Four of these hold up a dining table, 2,000 a year, and the owner must be able to take them off. The frame's top is 703 mm above the floor, level with the leg's head. Two aprons, 22 mm thick and 82 mm high, meet the leg at right angles, with their top edges level with the head. Each is centred on the leg's axis, and its end face stands 18.5 mm from it.

On the diagonal between the aprons, two M8 hanger bolts enter 32 and 64 mm below the head. Their 8 mm wood thread is driven 36 mm deep, and the nuts pull each with 3.1 kN. A brace stands across that corner 31.6 mm from the axis and must not be touched. With someone leaning on the table's extended end, one leg carries about 400 N. Floors are swept and mopped.

The bolts decide the thickness. At 45 mm diameter, a 37 mm pilot leaves 8 mm of wood behind it, and the leg stays 9 mm clear of the brace. The pilots are 6 mm for the 8 mm thread. Withdrawal strength is estimated at 5.7 kN against the 3.1 kN pull, still to be tested.

The leg is ash, turned with the grain along it, then routed, drilled in a jig and lacquered. Two flats, 4 mm deep, face the aprons. Each is 25.6 mm wide, so a 22 mm apron end bears fully on it. Below the apron the flat runs out on a 100 mm radius within 28 mm, without a step.

The full diameter holds from the head down to 450 mm above the floor. From there one arc takes it to 35 mm at the foot, where the edge is rounded to 3 mm so that it does not splinter when the table is dragged.

The part in CadQuery (millimetres):

```python
"""Leg. The flats face -x and -y, and the bolts stand between them."""

import cadquery as cq

HEIGHT = 740
PANEL_T = 18
FELT_T = 1
TOP_Z = HEIGHT - PANEL_T
FRAME_H = TOP_Z - FELT_T - PANEL_T
LEG_D, FOOT_D, FOOT_R = 45, 35, 3
TAPER_H = 450  # the leg swells in one arc up to here
FLAT, RUNOUT_R = 18.5, 100  # from the leg's axis to the flats that the aprons meet
APRON_H = 82
APRON_Z = FRAME_H - APRON_H
BOLT_D = 8
BOLT_DOWN = (4 * BOLT_D, 8 * BOLT_D)  # from the leg's head
BOLT_SUNK = 36
BOLT_PILOT = 6
BOLT_PILOT_DEPTH = BOLT_SUNK + 1


def leg_profile():
    outline = (
        cq.Workplane("XY")
        .lineTo(0, FRAME_H)
        .lineTo(LEG_D / 2, FRAME_H)
        .lineTo(LEG_D / 2, TAPER_H)
        .tangentArcPoint((FOOT_D / 2, 0), relative=False)
        .close()
    )
    return cq.Sketch().face(outline.val()).vertices(">>X[1]").fillet(FOOT_R).reset()


leg = cq.Workplane("XZ").placeSketch(leg_profile()).revolve(360, (0, 0, 0), (0, 1, 0))

for plane in ("XZ", "YZ"):
    flat = (
        cq.Workplane(plane)
        .moveTo(-FLAT, FRAME_H)
        .lineTo(-FLAT, APRON_Z)
        .tangentArcPoint((-RUNOUT_R, -RUNOUT_R))
        .lineTo(-FLAT - RUNOUT_R, FRAME_H)
        .close()
        .extrude(LEG_D, both=True)
    )
    leg = leg.cut(flat)

bolts = (
    cq.Workplane(cq.Plane(origin=(0, 0, FRAME_H), xDir=(1, -1, 0), normal=(-1, -1, 0)))
    .workplane(offset=LEG_D / 2)
    .pushPoints([(0, -down) for down in BOLT_DOWN])
    .circle(BOLT_PILOT / 2)
    .extrude(-BOLT_PILOT_DEPTH)
)

result = leg.cut(bolts)
```
